We need a short cross-shaped axle that children push in and pull out by hand. Its hardest job is to lock a toy car's motor module to the electronics box, two axles side by side.

Datum is the middle of the stack it goes through: three pieces, each 7.8 mm thick, at 8 mm pitch. The outer two have round holes of 4.95 mm. The middle one has a cross hole, 4.83 over the tips with slots of 1.84, and two small ribs 4.71 apart that grip one pair of tips. The axle mustn't stand out of the stack.

The chassis puts up to 75 N mm of bending on each axle when the car is loaded. Of the other five in each car, two stand as rods, two hold panels and one carries a free-turning gear, on the same 8 mm grid. That makes 350,000 a year. Children from six handle them loose, so no sharp ends.

Bending decides whether this can be plastic. 75 N mm over the 16 mm between the outer pieces is 4.7 N at each. Acting 4.1 mm from the middle piece's face, that gives 19 N mm on a section modulus of about 6.9 mm³, or 3 MPa. Acetal takes that easily, slides dry past the ribs, and costs less per piece than cut metal at 350,000 a year.

The section is 4.75 mm over the tips with arms of 1.8, so it clears the cross hole everywhere except at the ribs, which grip it by 0.04 mm. In the round holes it has 0.2 mm of play.

At 23.6 mm long it ends 0.1 mm inside both outer faces. Fingers can't grip it there, so a child pushes it with another axle until the far end can be pulled. At both ends the tips have 0.4 mm chamfers, which find the hole and take off the points. The arms' other end edges are square, and blunt enough in acetal as long as they carry no flash. The tool parts along one arm, and the gate is on an end, away from the gripping tips. On a flat end a gate's stub of about 0.2 mm would stand 0.1 mm out of the stack and leave a rough point. So the arm that stands across the parting is 0.4 mm shorter at the gated end, its chamfers moved in with it, and gated in its middle. The stub lies between the other arm's tips, 0.2 mm below their ends, and the step is open to the tool's pull, as a round dimple wouldn't be.

The model, in build123d:

```python
"""Axle 3."""

from functools import cache
from build123d import *

PITCH = 8
AXLE_D = 4.75
AXLE_ARM = 1.8
AXLE_SHORT = 0.4  # an axle is so much shorter than its pitches
AXLE_CHAMFER = 0.4
GATE_STEP = 0.4  # one arm is so much shorter at the gated end, to keep the gate's stub below the other's tips


def turned(points):
    """A solid of revolution about z through (radius, z) points."""
    with BuildPart() as solid:
        with BuildSketch(Plane.XZ):
            Polygon(*points, align=None)
        revolve(axis=Axis.Z)
    return solid.part


@cache
def cross_bar(start, end):
    with BuildPart() as bar:
        with BuildSketch(Plane.XY.offset(start)):
            Rectangle(AXLE_D, AXLE_ARM)
            Rectangle(AXLE_ARM, AXLE_D)
        extrude(amount=end - start)
        r, c = AXLE_D / 2, AXLE_CHAMFER
        add(turned([(0, start), (r - c, start), (r, start + c), (r, end - c), (r - c, end), (0, end)]), rotation=(0, 0, 45), mode=Mode.INTERSECT)
    return bar.part


pitches = 3

half = (pitches * PITCH - AXLE_SHORT) / 2
r, c, floor = AXLE_D / 2, AXLE_CHAMFER, half - GATE_STEP
with BuildPart() as step:  # what the arm along y lacks at the gated end; the tool opens along y
    add(turned([(0, floor), (r - c, floor), (r + c, floor - 2 * c), (r + c, half + c), (0, half + c)]), rotation=(0, 0, 45))
    Box(AXLE_ARM, PITCH, 4 * PITCH, mode=Mode.INTERSECT)
with BuildPart() as bar:
    add(cross_bar(-half, half))
    add(step.part, mode=Mode.SUBTRACT)

result = bar.part
```
